- Two air channels in a cover lie side by side under a flat plate. This part stops each from leaking, at 0.6 MPa either way.
- Datum: x from the cover's middle, y from the body's base.
- First channel: (-32.5, 37.5) to (-24, 27) to (16, 27).
- Second: (32.5, 37.5) to (26, 29.4) to (26, 17) to (-16, 17).
- Corners have a 5 mm radius on the centreline. Channels are 4 mm wide, in the middle of a step 8 mm wide and 2 mm deep, measured from the plate.
- A slot 3 mm wide at x 0 joins the two steps.
- Assembled by hand, 10,000 a year; air with traces of oil.

Two loose O-rings would have to be coaxed round these corners, and could be left out singly. I mould the shape instead, in nitrile because of the oil, as one loop round each channel with a 2 mm tie through the slot. It is picked up and laid in once.

The ledge beside each channel is 2 mm wide. The cord is 1.5 mm wide and 2.5 mm high, so the plate squeezes it by a fifth to 2 mm. Its section is at most 3.75 mm2 in 4 mm2 of room, so the rubber has space to spread.

The loops are 7.8 mm wide outside, 0.1 mm a side inside the step, and 4.8 mm inside, which keeps them off the channel's edge. All upper and lower edges are rounded by 0.4 mm. The mould parts at mid-height, so no flash lies on the two sealing faces.

The model, in build123d:

```python
"""Shaped seal. A loop round each crossover channel, and a tie that makes them one piece."""

from build123d import *

BORE_X = 20
BORE_Z = 22
GALLERY_X = 32.5
GALLERY_Z = 37.5
CROSS_X, CROSS_RISE, CROSS_TURN_X, CROSS_BEND = 16, 5, 26, 5
STEP_W = 8
CORD_W = 1.5
CORD_H = 2.5
CORD_PLAY = 0.1
CORD_FILLET = 0.4
TIE_W = 2


def both(x, y):
    """A place and its mirror image across x = 0."""
    return [(-x, y), (x, y)]


GALLERIES = both(GALLERY_X, GALLERY_Z)


def crossovers(width):
    """The cover's two air channels, drawn at the given width."""
    lean = (GALLERY_X - BORE_X) / (GALLERY_Z - BORE_Z)
    high, low = BORE_Z + CROSS_RISE, BORE_Z - CROSS_RISE
    ways = [[GALLERIES[0], (-BORE_X - lean * CROSS_RISE, high), (CROSS_X, high)],
            [GALLERIES[1], (CROSS_TURN_X, BORE_Z + (CROSS_TURN_X - BORE_X) / lean), (CROSS_TURN_X, low), (-CROSS_X, low)]]
    with BuildSketch(mode=Mode.PRIVATE) as channels:
        for way in ways:
            with BuildLine():
                FilletPolyline(*way, radius=CROSS_BEND)
                offset(amount=width / 2)
            make_face()
    return channels.sketch


outer = STEP_W - 2 * CORD_PLAY
with BuildPart() as seal:
    with BuildSketch():
        add(crossovers(outer))
        with Locations((0, BORE_Z)):
            Rectangle(TIE_W, 2 * CROSS_RISE)
        add(crossovers(outer - 2 * CORD_W), mode=Mode.SUBTRACT)
    extrude(amount=CORD_H)
    fillet(seal.faces().filter_by(Plane.XY).edges(), CORD_FILLET)

result = seal.part
```
